This part carries the tow ball's mount on the tail of a small tracked robot.

Take the ball's centre as datum. The tail plate's outer face is 50 mm ahead of it; the plate is steel and reaches up to 119 mm below the datum. Inside the hull, two upright ribs back the plate, 90 mm to each side of the middle. The ball's mount stands on two feet, whose undersides lie 124 mm below the ball. Each foot is 92 mm long, centred under the ball, and covers 45 to 85 mm from the middle. Four M10 bolts hold the feet, 29 mm ahead of and behind the ball and 69 mm to each side; their nuts are tightened from below.

The trailer pulls straight back with up to 1,600 N and bears down with 490 N. Mud and rain reach everything here. One per robot, 100 a year.

The pull acts 124 mm above the seat, so this is mainly a bending problem. A flat plate would need to be thick; a channel with its legs down gets its depth from thin sheet. I laser-cut it from 4 mm S355, in the cold-forming grade, and bend it with a 4 mm inside radius. Its front end is welded to the tail plate along the back and both legs, then painted against mud and rain.

It is 184 mm wide, which sets the middles of its legs 90 mm out, in line with the ribs inside the tail. The legs are 80 mm deep. About the channel's own axis the loads make 1,600 × 144 + 490 × 50 = 255 N m, and with a section modulus of 13,800 mm³ that is 18 MPa. Local bending beside the bolts is to be tested.

At 112 mm long it ends 16 mm behind the feet. Four 11 mm holes take the bolts. The underside is open, so mud falls out and a socket reaches the nuts.

CAD program (build123d, mm):

```python
"""Hitch shelf. X points ahead and Z up; the origin lies on its top face, 124 mm straight below the ball's centre."""

import math
from build123d import *

CLEAR = {3: 3.4, 4: 4.5, 5: 5.5, 6: 6.6, 8: 9, 10: 11, 12: 13, 16: 17}
TAIL_X = -600
BALL_X = -650
HITCH_T = 4
HITCH_R = 4
SHELF_L = 112
SHELF_W = 184
SHELF_H = 80
HITCH_BOLT_X = 29
HITCH_BOLT_Y = 69
CUT = Mode.SUBTRACT


def grid(dx, dy, at=(0, 0)):
    return [(at[0] + i * dx / 2, at[1] + j * dy / 2) for i in (1, -1) for j in (1, -1)]


def holes(d, places):
    with BuildSketch() as sketch:
        with Locations(*places):
            Circle(d / 2)
    return sketch.sketch


def folded(line, t, r):
    """The section of a sheet, t thick, that is bent along this middle line with the inside radius r."""
    with BuildSketch() as sketch:
        with BuildLine():
            FilletPolyline(*line, radius=r + t / 2)
        trace(line_width=t)
    return sketch.sketch


def mirrored(half):
    return [*half, *[(-x, y) for x, y in half[::-1]]]


def channel(width, t, back, edge):
    """The middle line of a channel, from the heights of its back's outer face and of its edges."""
    return mirrored([((width - t) / 2, edge), ((width - t) / 2, back + math.copysign(t / 2, edge - back))])


SHELF_LINE = channel(SHELF_W, HITCH_T, 0, -SHELF_H)

with BuildPart() as shelf:
    extrude(Plane.YZ.offset(TAIL_X - BALL_X) * folded(SHELF_LINE, HITCH_T, HITCH_R), SHELF_L, dir=(-1, 0, 0))
    extrude(holes(CLEAR[10], grid(2 * HITCH_BOLT_X, 2 * HITCH_BOLT_Y)), -HITCH_T, mode=CUT)

result = shelf.part
```
